On a delivery robot, a rear castor hangs beside the narrow tail of a rocking wheel carrier, and less than half of its plate lies under that tail. A part between the two must carry the rest. Origin: the castor's swivel axis; x points to the carrier, mm.
- Castor plate: 70 x 70 x 2.5, with holes for M6 on a 50 square.
- Carrier's tail: aluminium, level underside from x = 5 to 45, with M6 threads at (25, ±25). Its height can be set to suit the part.
- The wheel pushes up with 350 N, 25 off the swivel axis in any direction.
- Chassis sheet lies 20 above the castor plate's top, and the carrier's swing takes up 10 of that.
- The castor is a wearing part and is changed from below.
- Quantity: 2,000 a year.

Two of the castor's four screws find the carrier above them and two find nothing. The pad gives the second pair its threads and stiffens the overhang.

It is a 70 x 70 square, the size of the castor's plate, laser-cut from 6 mm S235 and zinc-plated. The holes at x = −25 are tapped M6; 6 mm of steel gives them six turns. Those at x = 25 are 6.6 mm clearance holes, and their longer screws go on into the carrier. So all four are driven from below.

The worst case is a wheel that trails away from the carrier: 350 N acts 30 mm from the tail's edge, which is 10.5 N m. Over 70 x 6 mm that makes 25 MPa. The castor's own 2.5 mm plate would see about 144 MPa alone, and would flex. The two screws in the carrier, 20 mm behind the edge, share about 525 N.

At 6 mm the pad also stays 4 mm below the chassis sheet when the carrier swings.

The model, in CadQuery:

```python
"""Castor pad."""

import cadquery as cq

PLATE = 6
CASTOR_PLATE = 70
CASTOR_HOLES = 50
CLEAR = {3: 3.4, 4: 4.5, 5: 5.5, 6: 6.6, 8: 9}  # clearance holes


def grid(dx, dy, at=(0, 0)):
    """The four corners of a hole pattern."""
    return [(at[0] + i * dx / 2, at[1] + j * dy / 2) for i in (-1, 1) for j in (-1, 1)]


PAD_HOLES = grid(CASTOR_HOLES, CASTOR_HOLES)  # the first two are tapped; the others' screws go on into the carrier

pad = (
    cq.Workplane("XY")
    .rect(CASTOR_PLATE, CASTOR_PLATE)
    .extrude(PLATE)
    .edges("|Z")
    .fillet(6)
)
pad = pad.cut(cq.Workplane("XY").pushPoints(PAD_HOLES[:2]).circle(6 / 2).extrude(PLATE))
pad = pad.cut(cq.Workplane("XY").pushPoints(PAD_HOLES[2:]).circle(CLEAR[6] / 2).extrude(PLATE))

result = pad
```
